Three of these grip the work in a hand-keyed lathe chuck, each bolted to a sliding carrier. Sizes in mm; the datum is the centre of the carrier's cross slot.

Carrier:
- Cross slot 12.7 wide and 4.1 deep; lengthwise tongue 7.92 wide and 3.2 high.
- 19.97 wide overall; a run-out 2.65 wide and 0.4 deep in the joint face along each side of the tongue.
- M10 threads 19.05 to each side of the datum, 15.5 deep.
- Slides radially, 120° from the next; the datum moves between 35.7 and 69.7 from the spindle axis.

Work:
- Bars of 4 to 55 and bores of 55 to 140; discs up to 145 after turning the part end for end.
- 7.2 kN on each, with the carrier tipping back slightly under load.
- With the datum at 62, nothing beyond 110 from the axis.

Chips and coolant; 15,000 a year.

Turning end for end needs a joint symmetrical about the datum. The key therefore sits in the middle of a 69 mm length, with a screw 19.05 mm to each side. With the datum at 62 mm the end reaches 96.5 mm.

Both ends are bevelled to a flat 4.3 mm wide, so three noses meet at 2.5 mm across and still squeeze a 4 mm bar. The nose falls back 0.03 mm toward its foot, which the tipping takes up.

Three levels, 20, 30 and 40 mm high, leave two curved risers. They grip bores as fitted and discs when reversed. Grooves in them and on the nose give bite.

The 12.67 mm key carries 7.2 kN on about 34 mm², or 210 MPa. C45, drop forged, milled, induction hardened and ground, takes that and the wear. Reliefs beside the key let the wheel reach its corners.

Screw seats 17.5 and 7.5 mm above the joint suit M10 x 30 and M10 x 20; both reach 12.5 mm into the carrier.

The model, in CadQuery:

```python
"""Top jaw: x runs outward from the nose, z = 0 is the joint face; the centre of the carrier's cross slot is at x = KEY_X."""

from math import radians, sqrt, tan
import cadquery as cq

JAW_L, JAW_W, BEVEL, JAW_CHAMFER = 69, 25, 30, 0.8
NOSE_W = 4.3  # the bevels meet at 2.5 across, so that the smallest bar is still squeezed
NOSE_TAPER = 0.03  # the nose falls back toward its foot by what the jaw tips in its slot under load
STEPS = (20, 30, 40)
RISERS = ((44.5, 48), (21.5, 30))  # crest and radius of the faces that grip
LANDS = ((57.5, 400), (35.8, 45))  # likewise, the edges of the raised seats before them
RISER_GROOVE_W, RISER_GROOVE_DEPTH, RISER_GROOVE_PITCH, TROUGH_W, TROUGH_OFF = 2.5, 1.2, 4.5, 2, 0.4
SERRATION_DEPTH, SERRATION_PITCH = 1.5, 6
JAW_SERRATIONS = [STEPS[-1] - k * SERRATION_PITCH for k in range(1, 6)]
KEY_X, KEY_W, KEY_H, RELIEF_W, RELIEF_DEPTH = JAW_L / 2, 12.7, 3, 6.5, 1.8
TONGUE_W, TONGUE_H, JOINT_CLEAR, JOINT_PLAY, SCREW_SPAN = 7.95, 3.2, 1.1, 0.03, 38.1
JAW_HOLE = 10.5
COUNTERBORE = 17
SCREW_XS = (KEY_X - SCREW_SPAN / 2, KEY_X + SCREW_SPAN / 2)
SCREW_SEATS = (17.5, 7.5)


def bevel_x(width):
    return (width - NOSE_W) / 2 * tan(radians(BEVEL))


def serrations(nose, heights):
    """90 degree grooves across a jaw's nose."""
    return (
        cq.Workplane("XZ")
        .pushPoints([(nose, z) for z in heights])
        .polygon(4, 2 * SERRATION_DEPTH)
        .extrude(JAW_W / 2, both=True)
    )


def jaw_outline(width=JAW_W):
    """The top jaw in plan, anticlockwise from the nose."""
    side = [(0, NOSE_W / 2), (bevel_x(width), width / 2), (JAW_L - bevel_x(width), width / 2), (JAW_L, NOSE_W / 2)]
    return [(x, -y) for x, y in side] + side[::-1]


def stepped_outline(crest, r):
    """The jaw in plan from the nose to an arc across it."""
    x = crest - r + sqrt(r**2 - (JAW_W / 2) ** 2)
    return (
        cq.Workplane("XY")
        .moveTo(bevel_x(JAW_W), -JAW_W / 2)
        .lineTo(x, -JAW_W / 2)
        .threePointArc((crest, 0), (x, JAW_W / 2))
        .lineTo(bevel_x(JAW_W), JAW_W / 2)
        .lineTo(0, NOSE_W / 2)
        .lineTo(0, -NOSE_W / 2)
        .close()
    )


levels = [(STEPS[0] + JAW_CHAMFER, LANDS[0]), (STEPS[1], RISERS[0]), (STEPS[1] + JAW_CHAMFER, LANDS[1]), (STEPS[2], RISERS[1])]
jaw = cq.Workplane("XY").polyline(jaw_outline()).close().extrude(STEPS[0]).faces(">Z").edges().chamfer(JAW_CHAMFER)
for height, arc in levels:
    jaw = jaw.union(stepped_outline(*arc).extrude(height).faces(">Z").edges().chamfer(JAW_CHAMFER))

for step, (crest, r) in zip(STEPS, RISERS):  # two grooves in each riser, a trough at its foot
    axis = ((crest - r, 0), (crest - r, 1))
    grooves = (
        cq.Workplane("XZ")
        .pushPoints([(crest - RISER_GROOVE_DEPTH, step + JAW_CHAMFER + k * RISER_GROOVE_PITCH) for k in (0, 1)])
        .rect(RISER_GROOVE_DEPTH + TROUGH_W, RISER_GROOVE_W, centered=False)
        .revolve(360, *axis)
    )
    trough = (
        cq.Workplane("XZ")
        .moveTo(crest + TROUGH_OFF, step)
        .rect(TROUGH_W, JAW_CHAMFER, centered=False)
        .revolve(360, *axis)
    )
    jaw = jaw.cut(grooves).cut(trough)

relief = cq.Workplane("XY", origin=(KEY_X, 0, 0)).box(
    KEY_W + 2 * RELIEF_W, JAW_W, RELIEF_DEPTH, centered=(True, True, False)
)
# cross key
key = cq.Workplane("XY", origin=(KEY_X, 0, -KEY_H)).box(
    KEY_W - JOINT_PLAY, JAW_W, KEY_H + RELIEF_DEPTH, centered=(True, True, False)
)
# groove for the tongue
tongue_groove = cq.Workplane("XY", origin=(JAW_L / 2, 0, TONGUE_H + JOINT_CLEAR - JAW_W)).box(
    JAW_L, TONGUE_W, JAW_W, centered=(True, True, False)
)
jaw = jaw.cut(relief).union(key).cut(tongue_groove)

for x, seat in zip(SCREW_XS, SCREW_SEATS):
    jaw = jaw.copyWorkplane(cq.Workplane("XY", origin=(x, 0, STEPS[-1]))).cboreHole(
        JAW_HOLE, COUNTERBORE, STEPS[-1] - seat
    )

jaw = jaw.cut(serrations(0, JAW_SERRATIONS))
nose_relief = (
    cq.Workplane("XZ")
    .polyline([(0, STEPS[-1]), (NOSE_TAPER, 0), (-1, 0), (-1, STEPS[-1])])
    .close()
    .extrude(JAW_W / 2, both=True)
)
result = jaw.cut(nose_relief)
```
